Motors are shipped with a ground shaft end that must not rust or get knocked. We want a cover that a fitter pulls off by hand and that stays on in transit. The shaft end is 24 mm across and stands 50 mm out from the motor's flange face, with a 0.8 mm chamfer at its tip. At the flange face the shaft has a 2.5 mm wide undercut, which needn't be covered. Nothing in the packaging limits its size closely. It sees damp, dust and handling, once only. Volume is 12,000 a year.

TPE is soft enough to stretch over the shaft without marking it, and to be blown off a plain moulding core with no slides.

The bore is 23.5 mm, 0.25 mm tight a side. That stretches the cap by about 2 %, enough to hold by friction and still come off by hand. The mouth widens over 0.8 mm to start it over the chamfer.

The outside is 28 mm, so the wall is about 2.25 mm, thick enough to cushion a knock. The cavity is 50.9 mm deep. With the mouth just in front of the undercut it covers 47.5 mm of shaft and leaves 3.4 mm of air before the tip, so a blow on the end meets the soft cap first. The end is rounded and has a small tapered nub in its middle.

CAD program (build123d, mm):

```python
"""Shaft cap. Its z counts from the mouth, which sits 2.5 mm in front of the motor's flange face; from and to in SHAFT_CAP count from that face."""

from build123d import *

SHAFT_END = (24, 50)  # 24 k6 x 50, plain; centre hole DIN 332 D M8
SHAFT_CAP = (28, 2.5, 55.5)  # across, from, to
CAP_GRIP = 0.25  # a side


def outline(points, plane=Plane.XZ):
    """A closed outline; a third number rounds that corner. On the default plane it is (radius, z), to be revolved."""
    corners = [p[:2] for p in points]
    if sum(a[0] * b[1] - a[1] * b[0] for a, b in zip(corners, corners[1:] + corners[:1])) < 0:
        corners.reverse()
    with BuildSketch(plane) as sketch:
        Polygon(*corners, align=None)
        for x, y, *radius in points:
            if radius:
                fillet(sketch.vertices().sort_by_distance((x, y, 0))[0], radius[0])
    return sketch.sketch


r, grip, length = SHAFT_CAP[0] / 2, SHAFT_END[0] / 2 - CAP_GRIP, SHAFT_CAP[2] - SHAFT_CAP[1]
with BuildPart() as cap:
    revolve(outline([(grip + 0.55, 0), (r + 0.15, 0), (r - 0.15, length - 0.8, 5), (0, length), (0, length - 2.1), (grip, length - 2.9, 3), (grip, 0.8)]), Axis.Z)
    with Locations((0, 0, length - 0.3)):
        Cone(3.4, 1.6, 2.1, align=(Align.CENTER, Align.CENTER, Align.MIN))
    fillet(cap.edges().group_by(Axis.Z)[-1], 1)

result = cap.part
```
